The upper end of a servo's gear pin needs a seat in the top cover, which is moulded in glass-filled nylon. The pin is hardened steel, 2.5 mm across, and does not rotate. The cover is lowered over it at assembly, so pin and seat must find each other blind.

Take the lowest face of your part as datum. The pin reaches 2.4 mm above it. A steel gear, 14.5 mm across, spins on the pin with its top face 0.1 mm below the datum and may float up against your part. Its bore opens to 3.1 mm there. There is room for 7 mm across and 3 mm upwards.

A stall pushes the pin sideways with 400 N, a normal holding load with 100 N. Keep the pressure on the nylon below 35 MPa. Any looseness on the pin shows up as play at the servo's arm. 10,000 a year.

Directly on the nylon, the pin would press with 400 / (2.5 x 2.1) = 76 MPa, twice what is allowed. A turned brass insert spreads that load. At 6 mm outside diameter, with 2.4 mm of its height in the nylon, it presses with 400 / (6 x 2.4) = 28 MPa.

I mould it into the cover. A groove 0.8 mm wide and 0.3 mm deep fills with nylon and keeps it from being pulled out.

The bore is 2.51 mm: loose enough to slip over the pin, with only 0.01 mm to add to the play at the arm. A 0.3 mm countersink at the lower end catches the pin when the cover comes down blind.

Only a nose of 3.7 mm diameter and 0.2 mm height faces the gear. If the gear floats up, it rubs on that small ring near its axis, and the rest of its face stays clear.

The part in CadQuery (millimetres):

```python
"""Cover bush."""

import cadquery as cq

LEAD_IN = 0.3
MIDDLE_PIN_D = 2.5
BUSH_PLAY = 0.01  # on the pin, which stands still
COVER_BUSH_WALL = 1.75
COVER_BUSH_H = 2.6
BUSH_GROOVE_W, BUSH_GROOVE_DEPTH = 0.8, 0.3
THRUST_NOSE_W, THRUST_NOSE_H = 0.6, 0.2


def cover_bush_blank(pin_d):
    """Grooved for the nylon, and knurled too, though the knurl isn't modelled; only its nose touches the gear."""
    nose, outside = pin_d / 2 + THRUST_NOSE_W, pin_d / 2 + COVER_BUSH_WALL
    groove = (
        cq.Workplane("XY", origin=(0, 0, (THRUST_NOSE_H + COVER_BUSH_H) / 2))
        .circle(outside)
        .circle(outside - BUSH_GROOVE_DEPTH)
        .extrude(BUSH_GROOVE_W / 2, both=True)
    )
    return (
        cq.Workplane("XY")
        .circle(nose)
        .extrude(THRUST_NOSE_H)
        .union(
            cq.Workplane("XY", origin=(0, 0, THRUST_NOSE_H))
            .circle(outside)
            .extrude(COVER_BUSH_H - THRUST_NOSE_H)
        )
        .cut(groove)
    )


pin_d = MIDDLE_PIN_D

blank, bore = cover_bush_blank(pin_d), (pin_d + BUSH_PLAY) / 2
bore_tool = (
    cq.Workplane("XZ")
    .polyline([(0, 0), (bore + LEAD_IN, 0), (bore, LEAD_IN), (bore, COVER_BUSH_H), (0, COVER_BUSH_H)])
    .close()
    .revolve(360, (0, 0, 0), (0, 1, 0))
)

result = blank.cut(bore_tool)
```
